- Foot of a single-acting lift cylinder: closes the barrel's lower end, lets the oil in and stands on the truck's base plate.
- Datum: the standing face, z = 0, on the cylinder's axis.
- One M12 screw comes up through the base plate on the axis.
- The barrel, 60 outside and 50 inside, begins at z 160. At the bottom of its stroke the piston's flat face is at z 190.
- A burst valve, M16 x 1.5 with a 12 mm thread, 22 mm hexagon and sealing ring, enters from the side at z 130.
- The finished cylinder is lowered through a 61 mm hole.
- Oil at up to 140 bar, which presses down with 27.5 kN.
- 150 per year.

Pressure, weld and standing load all meet in this piece, so it is one solid turning in S355, which welds well to the barrel.

The body is 60 mm in diameter, the barrel's own size, so it passes the 61 mm hole. A 3 mm chamfer at z 160 takes the weld, which is dressed flush. A 49.7 mm spigot centres the barrel and fills the space below the piston up to z 188.

A boss 18 mm wide stands 2 mm higher and stops the piston. Without it the piston would lie flat on the spigot and cover the oil hole. The 8 mm oil way rises 15 mm off the axis, clear of the boss, and a cross hole joins it to the port.

At the port a flat 26 mm across is milled into the round side, for the valve's ring to seal on. The M12 thread in the foot is 20 mm deep and blind, well below the oil.

The part in FreeCAD (millimetres):

```python
"""Cylinder base."""

import math
import FreeCAD as App
import Part
from FreeCAD import Vector

BASE_Z = (80, 100)
BARREL_D = 60
BARREL_Z = (260, 1115)
PORT_Z = 230
PISTON_Z = (290, 330)
PITCH = {3: 0.5, 4: 0.7, 5: 0.8, 6: 1, 8: 1.25, 10: 1.5, 12: 1.75, 16: 2}
X = Vector(1, 0, 0)
Z = Vector(0, 0, 1)


def tan(angle):
    return math.tan(math.radians(angle))


def aim(at, z=Z):
    """The place whose z axis points along z."""
    x = X if abs(z.x) < 0.1 else Z.cross(z)
    return App.Placement(at, App.Rotation(x, z.cross(x), z, "ZXY"))


def rod(d, at, along, length):
    return Part.makeCylinder(d / 2, length, at, along)


def lathe(profile, place=App.Placement()):
    """Revolves a profile of (radius, z) about the z axis of place."""
    points = [Vector(r, 0, z) for r, z in profile]
    face = Part.Face(Part.makePolygon(points + points[:1]))
    return face.revolve(Vector(0, 0, 0), Z, 360).transformed(place.toMatrix())


def drill(d, at, along, depth):
    return lathe([(0, 0), (d / 2, 0), (d / 2, depth), (0, depth + d / 2 / tan(59))], aim(at, along))


def tap(m, at, along, depth, pitch=None):
    """A blind thread, drilled three pitches deeper."""
    hole = drill(m - (pitch or PITCH[m]), at, along, depth + 3 * (pitch or PITCH[m]))
    return hole.fuse(rod(m, at, along, depth))


PLUG_L, PLUG_TOP = BARREL_Z[0] - BASE_Z[1], PISTON_Z[0] - BASE_Z[1]
PLUG_FLOOR = PLUG_TOP - 2  # the piston rests on a boss, so that the oil reaches its face all round the boss
CYLINDER_BASE = [(0, 0), (29, 0), (30, 1), (30, PLUG_L - 3), (27, PLUG_L), (24.85, PLUG_L), (24.85, PLUG_FLOOR - 1), (23.85, PLUG_FLOOR), (9, PLUG_FLOOR), (9, PLUG_TOP), (0, PLUG_TOP)]
FOOT_THREAD, PORT_THREAD, PORT_FACE, PORT_SEAT, PORT_H = 20, 15, 26.5, 26, PORT_Z - BASE_Z[1]
OIL_WAY, OIL_WAY_R, OIL_WAY_DEEP = 8, 15, PLUG_FLOOR - PORT_H + 4

port = Vector(PORT_FACE, 0, PORT_H)
base = lathe(CYLINDER_BASE)
base = base.cut(tap(12, Vector(0, 0, 0), Z, FOOT_THREAD))
base = base.cut(rod(PORT_SEAT, port, X, BARREL_D / 2))  # seat of the valve's sealing ring
base = base.cut(drill(OIL_WAY, Vector(-OIL_WAY_R, 0, PLUG_FLOOR), -Z, OIL_WAY_DEEP))
base = base.cut(drill(OIL_WAY, port, -X, PORT_FACE + OIL_WAY_R + 2))
base = base.cut(tap(16, port, -X, PORT_THREAD, 1.5))  # port M16 x 1.5

result = base.removeSplitter()
Part.show(result)
```
